An LCD module has to stay in place on a circuit board inside a portable instrument that may be dropped 1 m. Design the part that holds it. Datum: the board's upper face, below the centre of the LCD.

- LCD: 128 × 75 × 4.5 mm, 85 g, with the middle 124 × 67 mm to remain visible.
- It lies on two foam pads, 4 mm thick when free, to be squeezed to 2.8 mm.
- Board: 1.6 mm thick, with 3.2 mm holes at (±68.5, ±20) for 2.9 × 9.5 mm thread-forming screws from below.
- The case's deck is 9 mm above the board, with an opening the size of the visible area.
- Inside the case, −10 to 40 °C; mains faults are possible nearby.
- Quantity: 5,000 a year.

The frame sets the foam's squeeze and catches the LCD in a fall. Flame-retardant ABS suits the possible mains fault, and a plain two-part injection mould makes the shape.

The pocket is 128.6 × 75.6 mm at its foot, about 0.25 mm clear of the LCD all round, and 7.3 mm deep: 2.8 mm of foam and 4.5 mm of LCD. A 1.3 mm lip covers the LCD's border by 2 mm at the ends and 4 mm along the sides, and leaves 124 × 67 mm open.

The whole is 8.6 mm high, 0.4 mm below the deck. If the instrument lands on its face, the lip bends by that much and then rests on the deck.

Four 6 mm bosses stand outside the ends of the pocket, on the board's holes. The screws enter them by 7.9 mm. The walls are 1.8 mm at the foot, with draft.

The part in CadQuery (millimetres):

```python
"""Display frame."""

from math import radians, tan
import cadquery as cq

DRAFT, RIB_DRAFT = 1, 0.5
PILOT = 2.3
BOSS = 6
PAD_SQUEEZED = 2.8
LCD, VIEW = (128, 75, 4.5), (124, 67)
FRAME_WALL, FRAME_LIP, FRAME_PLAY = 1.8, 1.3, 0.3
FRAME_SCREWS = [(x, y) for x in (-68.5, 68.5) for y in (-20, 20)]


def foot_radius(d, height, angle=RIB_DRAFT):
    """Radius at the foot of a round boss or cored hole with draft, d across at the given height."""
    return d / 2 + height * tan(radians(angle))


def rounded_rect(width, height, radius):
    return cq.Sketch().rect(width, height).vertices().fillet(radius)


pocket, seat = [side + 2 * FRAME_PLAY for side in LCD[:2]], PAD_SQUEEZED + LCD[2]
height = seat + FRAME_LIP

display_pocket = cq.Workplane("XY").placeSketch(rounded_rect(*pocket, 0.5)).extrude(seat, taper=RIB_DRAFT)
window = cq.Workplane("XY", origin=(0, 0, seat)).placeSketch(rounded_rect(*VIEW, 1)).extrude(FRAME_LIP)

frame = (
    cq.Workplane("XY")
    .placeSketch(rounded_rect(*[side + 2 * FRAME_WALL for side in pocket], 2))
    .extrude(height, taper=DRAFT)
    .pushPoints(FRAME_SCREWS)
    .circle(foot_radius(BOSS, height))
    .extrude(height, taper=RIB_DRAFT)
    # cored holes for thread-forming screws that enter from below; they have their size at the middle of the grip
    .pushPoints(FRAME_SCREWS)
    .circle(foot_radius(PILOT, 1.5 * PILOT))
    .cutBlind(height, taper=RIB_DRAFT)
    .cut(display_pocket)
    .cut(window)
)

result = frame
```
